When a loaded drawer is pulled more than halfway out of a freezer rack, its front drops and its tail lifts. This part runs along each side above the drawer and holds the tail down; 6,000 are needed a year. Take heights from the underside of the drawer's shelf and widths from the rack's centre line. The drawer's rear lip is 131 mm wide with its top at 87.2 mm, and it may rise by 1.5 mm at most. The upright and the back's flange, to which the part is fixed, have their inner faces at 69.2 mm. With its side play, the drawer's body reaches out to 68.0 mm just below the lip, and its tube collars reach 57.6 mm at the lip's height. The length is 415 mm. At 300 mm of travel the tail pushes up with 23 N, shared by two of these parts, at down to -86 °C.

Only 1.2 mm is free between the drawer's body and the upright, so the upright leg has to be plain thin sheet. I use 0.8 mm stainless 304, laser-cut as a strip and folded once on the press brake. The leg's inner face then lies at 68.4 mm and clears the drawer by 0.4 mm at the worst.

The lip is 10 mm wide overall and ends 59.2 mm from the centre line. That keeps it 1.6 mm from the tube collars and lets it cover the drawer's rear lip by 6.3 mm, or 5.2 mm when the drawer lies to the far side. Set with its top at 89.3 mm, it leaves the tail 1.3 mm of rise. The leg is 15 mm high, which gives the spot welds at both ends a full lap. The lip's free corners are rounded to 1.5 mm, since hands pass them on the way to the tubes.

The model, in CadQuery:

```python
"""Rail. Its lip keeps a drawn-out drawer from tipping.

Drawn from its own top and outer face: z = 0 lies 89.3 mm above the underside of the
drawer's shelf, and y = 0 lies 69.2 mm from the rack's centre line, with +y towards it.
"""

import cadquery as cq

T = 0.8
LENGTH = 417
RUN = LENGTH - 2  # shelves and rails end clear of the back's folds
RAIL_H, RAIL_LIP = 15, 10
CORNER_R = 1.5  # on corners that a hand meets
BEND_R = 2 * T  # outside of the fold

rail = (
    cq.Workplane("YZ")
    .moveTo(0, -RAIL_H)
    .lineTo(0, -BEND_R)
    .tangentArcPoint((BEND_R, 0), relative=False)
    .lineTo(RAIL_LIP, 0)
    .lineTo(RAIL_LIP, -T)
    .lineTo(BEND_R, -T)
    .tangentArcPoint((T, -BEND_R), relative=False)
    .lineTo(T, -RAIL_H)
    .close()
    .extrude(RUN / 2, both=True)
    .edges("|Z")
    .edges(">Y")
    .fillet(CORNER_R)
)

result = rail
```
